Lower channel of a hanging ionizer bar; it carries everything inside. Datum: bottom edge, mid-length; x along, z up.

- 3,000 a year. Up to 20 kV inside; clean air, alcohol wipes.
- Outline 26 wide, bottom radius 13; 550 long between end caps. Top at z = 34.
- Each cap has a 2.9 mm tapping screw at z = 4.5, reaching 8.2 in.
- The cover's legs hang inside, 19.6 across; their barbs are 21.6 across, with upper faces at z = 32.3.
- Undersides at z = 13: a board 21.6 x 1.6, slid in from the left; a module with rails 21.6 x 1.4 and a body 19.2 wide down to z = 6.9, its bottom edges rounded to radius 2; four emitter holders with plates 21.6 x 1.6, put in from above.
- Holder noses, 10.9 across, pass the bottom at x = ±107 and ±169.
- Lens at x = -262: shank 7.1, shoulder 8 at z = 0.8.
- The board's ears push on the left end with 40 N.

Everything but the holes is the same along the length, so I extrude it in PVC, which insulates and takes the wipes. The walls are 2 mm, leaving a 22 mm channel.

Board, rails and plates share one width and one height, so one groove serves all: shelves reaching in 1.2 mm at z = 13, and barbs 1.9 mm above them. The barbs stand 20 mm apart and catch 0.8 mm of each plate edge. Their tops slope, as do those of the lips at the rim, so a plate pressed from above spreads the sides. The flat undersides of the lips hold the cover's barbs.

The screw port has a 2.3 mm bore with a 1.2 mm slit, so the die needs no closed core.

The emitter holes are 11.2 mm. The lens gets a 7.3 mm hole and an 8.4 mm seat, 0.8 mm deep; the round edge falls away 0.7 mm at that radius, so the seat is flat all round. All holes are milled from below.

The part in CadQuery (millimetres):

```python
"""Housing."""

import cadquery as cq

LENGTH = 559
BODY_H, BODY_W = 51, 26
WALL, EDGE_R = 2, 0.25
SEAM_Z = 34.5
GROOVE_W = 1
LIP = 1
LIP_H = 1.5
SHELF_Z, SHELF, RIB_T, BARB, BARB_H, SLOT_H = 13, 1.2, 1.5, 1, 4, 1.9  # grooves for driver, holders and module
PORT_Z, PORT_D, PORT_OD, PORT_SLIT, PORT_TOP = 4.5, 2.3, 5.4, 1.2, 6.7  # ports for ST2.9 screws
PAIR_PITCH, POINT_PITCH, EMITTER_HOLE = 276, 62, 11.2
LAMP_X, LAMP_HOLE, LAMP_SEAT, LAMP_SEAT_Z = -262, 7.3, 8.4, 0.8
CAP_STOP = 4.5
PROFILE_L = LENGTH - 2 * CAP_STOP
OUTER_R = BODY_W / 2
INNER_R = BODY_W / 2 - WALL
EMITTER_X = [(pair * PAIR_PITCH + side * POINT_PITCH) / 2 for pair in (-1, 1) for side in (-1, 1)]


def profile_plane():
    """The section's plane at the low end of the profile."""
    return cq.Workplane("YZ", origin=(-PROFILE_L / 2, 0, 0))


def screw_port():
    port = (
        profile_plane()
        .moveTo(-PORT_OD / 2, WALL / 2)
        .lineTo(PORT_OD / 2, WALL / 2)
        .lineTo(PORT_OD / 2, PORT_Z)
        .threePointArc((0, PORT_Z + PORT_OD / 2), (-PORT_OD / 2, PORT_Z))
        .close()
        .extrude(PROFILE_L)
        .intersect(cq.Workplane("XY").box(PROFILE_L, BODY_W, PORT_TOP, centered=(True, True, False)))
    )
    bore = profile_plane().center(0, PORT_Z).circle(PORT_D / 2).extrude(PROFILE_L)
    slit = profile_plane().center(0, PORT_Z + PORT_OD / 2).rect(PORT_SLIT, PORT_OD).extrude(PROFILE_L)
    return port.cut(bore).cut(slit)


def trough(height):
    """An open channel with a round edge at z = 0 and a screw port inside that edge."""
    return (
        profile_plane()
        .moveTo(-OUTER_R, height)
        .lineTo(-OUTER_R, OUTER_R)
        .threePointArc((0, 0), (OUTER_R, OUTER_R))
        .lineTo(OUTER_R, height)
        .lineTo(INNER_R, height)
        .lineTo(INNER_R, OUTER_R)
        .threePointArc((0, WALL), (-INNER_R, OUTER_R))
        .lineTo(-INNER_R, height)
        .close()
        .extrude(PROFILE_L)
        .union(screw_port())
    )


def is_corner(edge):
    """Whether the outline has a kink at this edge, not a smooth passage from flat to round."""
    c = edge.Center()
    port_side = abs(c.z - PORT_Z) < 0.01
    outer_side = abs(abs(c.y) - OUTER_R) < 0.01 and abs(c.z - OUTER_R) < 0.01
    return not (port_side or outer_side)


def housing_profile():
    top, back, barb_z = SEAM_Z - GROOVE_W / 2, INNER_R + WALL / 2, SHELF_Z + SLOT_H
    # The lip holds the cover; its top is a ramp, down which the holders' plates spread the channel
    lip = [(INNER_R - LIP, top - LIP_H), (back, top - LIP_H), (back, top), (INNER_R, top), (INNER_R - LIP, top - LIP)]
    shelf = [(INNER_R - SHELF, SHELF_Z - RIB_T), (back, SHELF_Z - RIB_T), (back, SHELF_Z), (INNER_R - SHELF, SHELF_Z)]
    barb = [(INNER_R - BARB, barb_z), (back, barb_z), (back, barb_z + BARB_H + 0.5), (INNER_R, barb_z + BARB_H + 0.5),
            (INNER_R - BARB, barb_z + 0.5)]
    body = trough(top)
    for points in (lip, shelf, barb):
        rib = profile_plane().polyline(points).close().extrude(PROFILE_L)
        body = body.union(rib).union(rib.mirror("XZ"))
    return body.edges("|X").filter(is_corner).fillet(EDGE_R)


emitter_holes = cq.Workplane("XY").pushPoints([(x, 0) for x in EMITTER_X]).circle(EMITTER_HOLE / 2).extrude(SHELF_Z)
lamp_hole = cq.Workplane("XY").center(LAMP_X, 0).circle(LAMP_HOLE / 2).extrude(SHELF_Z)
lamp_seat = cq.Workplane("XY").center(LAMP_X, 0).circle(LAMP_SEAT / 2).extrude(LAMP_SEAT_Z)

result = housing_profile().cut(emitter_holes).cut(lamp_hole).cut(lamp_seat)
```
